Please design the cover for the hose box above the robot's elbow. The box is a U-shaped tray, 270 mm long and 140 wide, with end walls 78 mm high and both long sides open. Each end wall has two M4 threads, 57 mm either side of the middle and 69 mm up.

Measured from the tray's centre, with x along it, y across it and z up, a cable and an air line come in on the long side at y = -70, at x = 88. On the other side, at y = 70, a cable and two air lines leave at x = -14. A 34 mm hose slides through both end walls, in openings 59 mm wide, centred on y = 4 and 70 mm high. The cover must come off while every hose stays connected. It keeps out dust and knocks; there is no other load. 400 a year.

Because the tray is open along its sides, the cover has to be a top with four walls. I make it from one piece of 1.9 mm DC01 sheet, laser-cut, bent and painted.

The short ends are lips that overlap the tray's end walls by 20 mm and take the four M4 screws. They stand 271 mm apart inside, which leaves 0.5 mm at each end of the tray. At 270 mm, exactly the tray's length, paint and the tolerance of the bends would leave the cover too tight to slip on. The long skirts reach down to 1 mm above the tray's underside and stand 2.9 mm clear of its edges. They stop short of the lips, so the corners need no welding.

The side openings, 62 and 86 mm wide and 68 high, are open at the bottom. The cover therefore lifts straight off with hose and lines in place. The wider one passes three lines. The lips are notched to match the openings in the end walls.

The sheet alone would stop knocks and falling dust, but not dust in the air, which would get in round the lines and the hose, and through the 2.9 mm gap between the skirts and the tray's edges. Each side opening therefore has a 2 mm rubber flap, glued inside the skirt after painting. It overlaps the opening's edges by 8 mm and is slit from below for the lines, so that the cover still lifts off.

The other seals belong on the tray, and I ask its designer for them. Inside each end wall, a frame 15 mm deep round the opening carries soft brushes that close on the hose. They can't sit in the opening itself, because at x = 135 the hose comes in through a guide sleeve that ends 10 mm inside the wall. A strip of soft foam, 4 mm thick, runs along both long edges of the tray's floor, and up, over and down the edges of each end wall. The cover squeezes it to 2.9 mm at the sides and 1.9 mm on top of the walls. Behind the flaps, where 0.9 mm is left, the foam is 2 mm thick.

The part in CadQuery (millimetres):

```python
"""Box lid."""

import cadquery as cq

CLEARANCE = {4: 4.5}

JBOX_L, JBOX_W, JBOX_H, JBOX_T, JBOX_LIP = 270, 140, 78, 1.9, 20
GUIDE_Y = 4
JBOX_LID_SCREWS_AT = [(-57, JBOX_H - 9), (57, JBOX_H - 9)]


def outline(plane, x0, x1, z0, z1, r):
    """An upright rectangle with its top corners rounded, ready to extrude."""
    profile = (
        cq.Sketch()
        .push([((x0 + x1) / 2, (z0 + z1) / 2)])
        .rect(x1 - x0, z1 - z0)
        .reset()
        .vertices(">Y")
        .fillet(r)
    )
    return cq.Workplane(plane).placeSketch(profile)


def folded(plane, x, z0, z1, t, r, y):
    """Sheet folded down at both sides, x and z1 to its outside; inner radius r."""
    outside = outline(plane, -x, x, z0, z1, r + t).extrude(y, both=True)
    inside = outline(plane, -x + t, x - t, z0, z1 - t, r).extrude(y, both=True)
    return outside.cut(inside)


OUTLET_Y = [GUIDE_Y - 29.5, GUIDE_Y + 29.5]
OUTLET_TOP = 70
LID_X, LID_Y, LID_Z = JBOX_L / 2 + JBOX_T + 0.5, JBOX_W / 2 + 2 * JBOX_T + 1, JBOX_H + 2 * JBOX_T  # 0.5 at each end for paint and the bends' tolerance
LID_SKIRT = JBOX_L / 2 - JBOX_T - 1
LID_INLETS = [(88, 62, 68), (-14, 86, 68)]  # middle, width, height; a slit rubber flap is glued inside each

part = folded("XZ", LID_X, JBOX_H - JBOX_LIP, LID_Z, JBOX_T, JBOX_T, JBOX_W / 2)
part = part.union(folded("YZ", LID_Y, 1, LID_Z, JBOX_T, JBOX_T, LID_SKIRT))

for s, (x, width, high) in zip((1, -1), LID_INLETS):
    part = part.cut(outline("XZ", x - width / 2, x + width / 2, -40, high, 20).extrude(s * LID_Y))
part = part.cut(outline("YZ", *OUTLET_Y, 0, OUTLET_TOP, 8).extrude(LID_X, both=True))

screws = (
    cq.Workplane("YZ")
    .pushPoints(JBOX_LID_SCREWS_AT)
    .circle(CLEARANCE[4] / 2)
    .extrude(LID_X, both=True)
)
result = part.cut(screws)
```
